We need a small support to which a cable bundle is tied where it passes through a robot arm. The same piece serves in the base, the elbow and the forearm, so 2,400 a year.

In each place there are two M5 threads, 88 mm apart, in flat seats at one level. The smallest seats are 14 mm across. The bundle crosses midway between them, at right angles to the line that joins them, and is 8 to 22 mm thick. It is held by an ordinary cable tie up to 5 mm wide. Allow for a 50 N tug in any direction while plugs are being fitted. The places are dry and indoors, but two of the three move with the arm. Nothing may cut the tie or the leads.

A flat strip across the two seats is enough, so it is laser-cut from 2 mm mild steel with no bend. It is 14 mm wide with round ends, which fit the 14 mm seats, and has 5.5 mm holes 88 mm apart.

Two slots, 6 × 3 mm, lie 12 mm apart across the bundle. The tie goes down through one and up through the other, so the bundle can't wander sideways. The slots leave 8 mm of the width. With the ends taken as free to tilt, a 50 N pull gives 25 × 38 = 950 N mm there, and 950/(8 × 2²/6) = 178 MPa, below the steel's 235.

The strip is tumbled after cutting, because a laser edge would saw through the tie. Zinc plating keeps off rust.

CAD program (build123d, mm):

```python
"""Cable bridge."""

import math
from build123d import *

CLEARANCE = {3: 3.4, 4: 4.5, 5: 5.5, 6: 6.6, 8: 9, 10: 11, 12: 13.5}
X, Y, Z = Vector(1, 0, 0), Vector(0, 1, 0), Vector(0, 0, 1)


def seat(out, x=0, y=0, z=0):
    """The plane of a face that looks along out."""
    return Plane((x, y, z), x_dir=Y if out.X else X, z_dir=out)


def turn(points, angle):
    c, s = math.cos(math.radians(angle)), math.sin(math.radians(angle))
    return [(u * c - v * s, u * s + v * c, *rest) for u, v, *rest in points]


def grown(outline, by):
    return [(u, v, r + by) for u, v, r in outline]


def ring(pcd, count, phase=0.5):
    """A bolt circle; phase is the first hole's angle in pitches."""
    return [turn([(pcd / 2, 0)], 360 * (k + phase) / count)[0] for k in range(count)]


def rounds(points, d):
    return [[(u, v, d / 2)] for u, v in points]


def slot(point, d, du=0, dv=0):
    return [(point[0] - du, point[1] - dv, d / 2), (point[0] + du, point[1] + dv, d / 2)]


def arcs(outline):
    """For each circle of an outline: where its arc starts, its middle, its end and its radius."""
    normals = [math.atan2(b[1] - a[1], b[0] - a[0]) - math.acos((a[2] - b[2]) / math.dist(a[:2], b[:2])) for a, b in zip(outline, outline[1:] + outline[:1])]
    found = []
    for (u, v, r), a, b in zip(outline, normals[-1:] + normals, normals):
        swept = (b - a) % math.tau if r > 0 else -((a - b) % math.tau)
        found.append((*[(u + r * math.cos(t), v + r * math.sin(t)) for t in (a, a + swept / 2, b)], r))
    return found


def sketch(plane, outline):
    with BuildSketch(plane) as drawn:
        if len(outline) == 1:
            with Locations(outline[0][:2]):
                Circle(outline[0][2])
        else:
            corners = arcs(outline)
            with BuildLine():
                for (start, middle, end, r), following in zip(corners, corners[1:] + corners[:1]):
                    if math.dist(start, end) > 1e-6:
                        ThreePointArc(start, middle, end)
                    Line(end, following[0])
            make_face()
    return drawn.sketch


def prism(axis, outline, start, end, draft=0, edge=0, mode=Mode.ADD):
    """Extrudes an outline along X (drawn in y, z), Y (x, z) or Z (x, y). It narrows by draft; edge rounds its far end."""

    def level(at):
        return Plane.XZ.offset(-at) if axis == Y else seat(axis).offset(at)

    with BuildPart() as feature:
        if draft:
            taper = abs(end - start) * math.tan(math.radians(draft))
            loft([sketch(level(start), outline), sketch(level(end), grown(outline, -taper))], ruled=True)
        else:
            extrude(sketch(level(start), outline), end - start, dir=axis)
        if edge:
            fillet(feature.edges().filter_by_position(Axis((0, 0, 0), axis), end - 0.01, end + 0.01), edge)
    add(feature.part, mode=mode)


BRIDGE_PITCH, BRIDGE_WIDTH, BRIDGE_SHEET = 88, 14, 2
BRIDGE = slot((0, 0), BRIDGE_WIDTH, 0, BRIDGE_PITCH / 2)
BRIDGE_OPENINGS = [*rounds(ring(BRIDGE_PITCH, 2), CLEARANCE[5]), *[slot(point, 3, 1.5) for point in ring(12, 2)]]


def cut_sheet(outline, thickness, windows):
    prism(Z, outline, 0, thickness)
    for window in windows:
        prism(Z, window, 0, thickness, mode=Mode.SUBTRACT)


with BuildPart() as bridge:
    cut_sheet(BRIDGE, BRIDGE_SHEET, BRIDGE_OPENINGS)

result = bridge.part
```
